Cover for the rear half of a robot's base, over the drive that turns its column. Datum: the base's middle, z from the bench.

- Below: a tub, 238 x 480 mm outside, corners R20, rim at z 40. Its lip is 2.5 mm high, with its outer face 2.3 mm inside the outline.
- In front: a shell of the same outline, top at z 98. Its edge leans from y 2.8 at z 40 to y 5.8 at z 98.
- Column axis at y 145: a fixed bearing ring, 165 mm across, up to z 162. Above it turns a disc with a skirt 180 mm across inside, from z 168 to 172. Splashes must stay out.
- Fixing: a plate at z 142 with M4 threads at x ±97, y 165. It is cut away within x ±53 up to y 49.
- A tray's rear face stands at y 4, with a grip opening up to z 150. A hand must reach it from above.
- 150 a year, wiped with water.

The cover has to be a closed skin with a deep hollow, two screw wells and a collar, all drawn in one direction. That suits injection moulding in ABS, with 3 mm walls and 1° of draft.

The lower part follows the base's outline, with a rebate over the tub's lip. From z 98 a hump, set in 4 mm, rises to z 166 over the drive. Its round opening, 170 mm across, is wider than the bearing ring, whose top lies 1 mm below the roof's underside. A collar round it, 176 mm across, ends at z 169: inside the turning skirt, with 2 mm of radial gap and 1 mm of overlap. That sheds splashes but not standing water. The collar's outside has 1° of draft, and it starts at z 165.5, inside the hump's roof. At the rear it reaches 0.6 mm out over the hump's rounded edge: if it stood on the roof at z 166, it would leave a slit there, under 0.1 mm high, that cannot be moulded.

In the hump's front lies a well 96 mm wide and 36 mm deep, with its floor at z 128. It leaves 22 mm under the top of the tray's grip opening for fingers. Two wells bring M4 screws down to the plate at z 142. The front edge leans 3°, because cavity and core shut on each other there.

The model, in build123d:

```python
"""Turn cover."""

import math
from build123d import *

WALL, THIN_WALL, DRAFT = 3, 2.5, 1
INNER_R = 1.2  # where a moulding's wall meets its roof or floor
SHUT_OFF = 3  # the lean of an open edge along which cavity and core shut on each other
CLEAR = {3: 3.4, 4: 4.5, 5: 5.5, 6: 6.6}  # clearance holes by thread
MODULE_W = 238
DEPTH = 480
MODULE_R = 20
PLINTH_TOP = 40
SHELL_TOP = 98
SHELL_EDGE = 2.5
LIP_H = 2.5
REBATE_IN = 1.5
WELL_D = 13  # mouth of a moulded screw well
PEG_D, PEG_H, PEG_SEAT, PEG_TIP = 11, 6, 1.5, 4.6  # pegs that locate a tray, and find it from 3 mm aside
CUP_PITCH_Y = 59
HALF_ROWS = 4
TRAY_RIM = 8  # a tray is this much longer than its rows
TRAY_GATE_Y, GATE_RELIEF = CUP_PITCH_Y, (10, 0.8)  # the stub of a tray's gate stands in a relief of the shell, that wide and deep
AXIS_Y = 385  # from the front of the modules
HUMP_FRONT, HUMP_IN, HUMP_TOP, HUMP_SEAM = 7, 4, 166, 6
RIM_D, RIM_TOP, HUMP_SCREW = 170, 170, (97, 20)
HAND_WELL_W, HAND_WELL_Y, HAND_WELL_FLOOR = 96, 44, 128  # in the hump, for the hand that takes the half tray's rear end
ROBOT_PLATE_Z = (130, 142)
UP = (0, 0, 1)
DOWN = (0, 0, -1)
RIGHT = (1, 0, 0)
BACK = (0, 1, 0)
CUT = Mode.SUBTRACT
SHUT_OFF_SLOPE = math.tan(math.radians(SHUT_OFF))


def both_sides(points):
    return [(side * x, y) for x, y in points for side in (-1, 1)]


def at_z(points, z):
    return [(x, y, z) for x, y in points]


def middle(span):
    return (span[0] + span[1]) / 2


def about(centre, size):
    return centre - size / 2, centre + size / 2


def facing(point, way):
    """The place at a point whose z axis points that way."""
    return Plane(origin=point, z_dir=way).location


def section_plane(axis, at):
    """The sketch plane across an axis: (y, z) across X, (x, z) across Y, (x, y) across Z."""
    return {"X": Plane.YZ.offset(at), "Y": Plane.XZ.offset(-at), "Z": Plane.XY.offset(at)}[axis]


def push(sketch, axis, span, mode=Mode.ADD):
    """Extrudes a sketch along an axis, over a span."""
    extrude(section_plane(axis, span[0]) * sketch, amount=span[1] - span[0], dir={"X": RIGHT, "Y": BACK, "Z": UP}[axis], mode=mode)


def box(us, vs, r=0):
    """A rectangle from its limits, with corners of radius r."""
    with BuildSketch(mode=Mode.PRIVATE) as plan:
        with Locations((middle(us), middle(vs))):
            RectangleRounded(us[1] - us[0], vs[1] - vs[0], r) if r else Rectangle(us[1] - us[0], vs[1] - vs[0])
    return plan.sketch


def outline(*points):
    """A polygon; a point's third number rounds that corner."""
    with BuildSketch(mode=Mode.PRIVATE) as plan:
        with BuildLine():
            Polyline(*[p[:2] for p in points], close=True)
        make_face()
        for p in points:
            if len(p) > 2:
                fillet(plan.vertices().sort_by_distance((*p[:2], 0))[0], p[2])
    return plan.sketch


def rods(d, points, way, length, mode=Mode.ADD):
    with Locations(*[facing(p, way) for p in points]):
        Cylinder(d / 2, length, align=(Align.CENTER, Align.CENTER, Align.MIN), mode=mode)


def holes(d, points, way, depth):
    rods(d, points, way, depth, CUT)


def cones(d, points, z0, z1, draft=DRAFT, mode=Mode.ADD):
    """Drafted bosses or cores, d across at z0 and narrower toward z1."""
    with Locations(*[facing(p, UP if z1 > z0 else DOWN) for p in at_z(points, z0)]):
        Cone(d / 2, d / 2 - abs(z1 - z0) * math.tan(math.radians(draft)), abs(z1 - z0), align=(Align.CENTER, Align.CENTER, Align.MIN), mode=mode)


def drafted(plan, z0, z1, edge=0, draft=DRAFT):
    """A solid that has the plan at z0 and narrows toward z1, where its edge is rounded."""
    with BuildPart(mode=Mode.PRIVATE) as solid:
        face = (Plane.XY.offset(z0) * plan).face()
        face = face if face.normal_at().Z * (z1 - z0) > 0 else -face
        extrude(face, amount=abs(z1 - z0), taper=draft)
        if edge:
            fillet(solid.edges().group_by(Axis.Z)[-1 if z1 > z0 else 0], edge)
    return solid.part


def footprint(w, length, r, inset=0):
    return box(about(0, w - 2 * inset), about(0, length - 2 * inset), r - inset)


def beyond(axis, at, z):
    """The room beyond a seam across X or Y, which passes that place at the height z and leans that way as a mould's shut-off does."""
    lean = [(at + (end - z) * SHUT_OFF_SLOPE, end) for end in (-1, 200)]
    with BuildPart(mode=Mode.PRIVATE) as room:
        push(outline(*lean, (at + 500, 200), (at + 500, -1)), "Y" if axis == "X" else "X", about(0, 500))
    return room.part


def well_cores(points, z0, z1):
    """The hollows of screw wells that open at z0 and bear at z1."""
    with BuildPart(mode=Mode.PRIVATE) as cores:
        cones(WELL_D, points, z0, z1 - math.copysign(THIN_WALL, z1 - z0))
    return cores.part


def screw_wells(points, z0, z1, hole):
    cones(WELL_D + 4.4, points, z0, z1)
    add(well_cores(points, z0, z1), mode=CUT)
    holes(hole, at_z(points, z1), DOWN if z1 > z0 else UP, THIN_WALL)


AXIS_IN_MODULE = AXIS_Y - DEPTH / 2


def tray_length(rows):
    return rows * CUP_PITCH_Y + TRAY_RIM


def tray_y(rows):
    """Where a tray's middle lies on its module: the fronts are flush."""
    return (tray_length(rows) - DEPTH) / 2


def tray_pegs(rows, y=0):
    return [(0, y), (0, y - (rows / 2 - 1) * CUP_PITCH_Y)]


def shell_body(rows, wall=0):
    """A shell's outside with the tray's pegs, or with a wall the room inside it."""
    with BuildPart(mode=Mode.PRIVATE) as body:
        add(drafted(footprint(MODULE_W, DEPTH, MODULE_R, wall), PLINTH_TOP, SHELL_TOP - wall, 1 if wall else SHELL_EDGE))
        pegs, shoulder = tray_pegs(rows, tray_y(rows)), PEG_D - 2 * PEG_SEAT * math.tan(math.radians(5))
        if wall:
            cones(PEG_D - 1.7 * wall, pegs, SHELL_TOP - wall, SHELL_TOP + PEG_H - wall, 10)
        else:
            cones(PEG_D, pegs, SHELL_TOP, SHELL_TOP + PEG_SEAT, 5)
            cones(shoulder, pegs, SHELL_TOP + PEG_SEAT, SHELL_TOP + PEG_H, math.degrees(math.atan2((shoulder - PEG_TIP) / 2, PEG_H - PEG_SEAT)))
            cones(GATE_RELIEF[0], [(0, tray_y(rows) + TRAY_GATE_Y)], SHELL_TOP, SHELL_TOP - GATE_RELIEF[1], 45, CUT)
    return body.part


def shell_rebate():
    push(footprint(MODULE_W, DEPTH, MODULE_R, REBATE_IN), "Z", (PLINTH_TOP, PLINTH_TOP + LIP_H + 0.2), CUT)


HUMP_SCREWS = both_sides([(HUMP_SCREW[0], AXIS_IN_MODULE + HUMP_SCREW[1])])


def turn_cover_body(wall=0):
    """The rear of the robot module's shell, with the hump over the turn drive; with a wall, the room inside it."""
    inset = HUMP_IN + wall
    with BuildPart(mode=Mode.PRIVATE) as body:
        add(shell_body(HALF_ROWS, wall))
        if not wall:
            add(beyond("Y", HUMP_SEAM, SHELL_TOP), mode=Mode.INTERSECT)
        add(drafted(box(about(0, MODULE_W - 2 * inset), (HUMP_FRONT + wall, DEPTH / 2 - inset), MODULE_R - inset), SHELL_TOP - wall, HUMP_TOP - wall, 0 if wall else SHELL_EDGE))
        if not wall:
            cones(RIM_D + 2 * WALL, [(0, AXIS_IN_MODULE)], HUMP_TOP - 0.5, RIM_TOP - 1)  # starts inside the roof, as it reaches over the hump's rounded rear edge
        add(drafted(box(about(0, HAND_WELL_W + 2 * wall), (-HAND_WELL_Y, HAND_WELL_Y + wall), 10 + wall), HUMP_TOP, HAND_WELL_FLOOR - wall, 3 + wall), mode=CUT)
        if wall:
            fillet(body.edges().group_by(Axis.Z)[-1], INNER_R)
    return body.part


with BuildPart() as cover:
    add(turn_cover_body())
    add(turn_cover_body(WALL), mode=CUT)
    shell_rebate()
    cones(RIM_D + 0.3, [(0, AXIS_IN_MODULE)], HUMP_TOP - WALL, RIM_TOP, mode=CUT)
    screw_wells(HUMP_SCREWS, HUMP_TOP, ROBOT_PLATE_Z[1], CLEAR[4])

result = cover.part
```
